- Covers a cabinet fan from outside and keeps fingers and 6 mm rods out.
- Wall: opening of Ø86, centred on the fan.
- Fan: 92 square with a Ø36 hub, held by four M4 screws on an 82.5 square that also pass through this part and the wall.
- At least half of the ring between the hub and the opening's edge must stay free for air.
- May be leaned on by hand; painted to match the cabinet.
- Quantity: 100 a year.

A bought wire guard would do the job, but a flat plate can be cut with the cabinet's other 2 mm sheet and painted the same grey. This one is DC01, 102 square with 4 mm corners, so it covers the opening and the screws with a margin.

Four rings of curved slots are cut at radii of 14, 23, 32 and 41. Each slot is 5.5 wide, so a 6 mm rod stays out. The steel between the rings is 3.5 wide, and so are the four webs that cross them on the diagonals, in line with the screws, where a push from a hand goes straight into the fixings.

Almost 60% of the ring round the hub stays free. The innermost slots lie in front of the hub and pass little air. Four Ø4.5 holes on the 82.5 square take the fan's screws, so the grille needs none of its own.

The model, in CadQuery:

```python
"""Fan grille."""

import math
import cadquery as cq

SHEET = 2
FAN_HOLES = 82.5
GRILLE_W = 102
CLEAR = {2: 2.4, 3: 3.4, 4: 4.5, 5: 5.5, 6: 6.6, 8: 9, 10: 11, 12: 13.5, 16: 17.5, 20: 22}


def polar(r, angle):
    return (r * math.cos(math.radians(angle)), r * math.sin(math.radians(angle)))


def arc_slot(r, start, end, width):
    inner, outer, middle = r - width / 2, r + width / 2, (start + end) / 2
    return (
        cq.Workplane("XY")
        .moveTo(*polar(inner, start))
        .threePointArc(polar(inner, middle), polar(inner, end))
        .tangentArcPoint(polar(outer, end), relative=False)
        .threePointArc(polar(outer, middle), polar(outer, start))
        .tangentArcPoint(polar(inner, start), relative=False)
        .close()
        .extrude(SHEET)
    )


def make_fan_grille():
    grille = (
        cq.Workplane("XY")
        .box(GRILLE_W, GRILLE_W, SHEET, centered=(True, True, False))
        .edges("|Z")
        .fillet(4)
        .faces(">Z")
        .workplane()
        .rect(FAN_HOLES, FAN_HOLES, forConstruction=True)
        .vertices()
        .hole(CLEAR[4])
    )
    for r in (14, 23, 32, 41):
        web = math.degrees(4.5 / r)
        for turn in (45, 135, 225, 315):
            grille = grille.cut(arc_slot(r, turn + web, turn + 90 - web, 5.5))
    return grille


result = make_fan_grille()
```
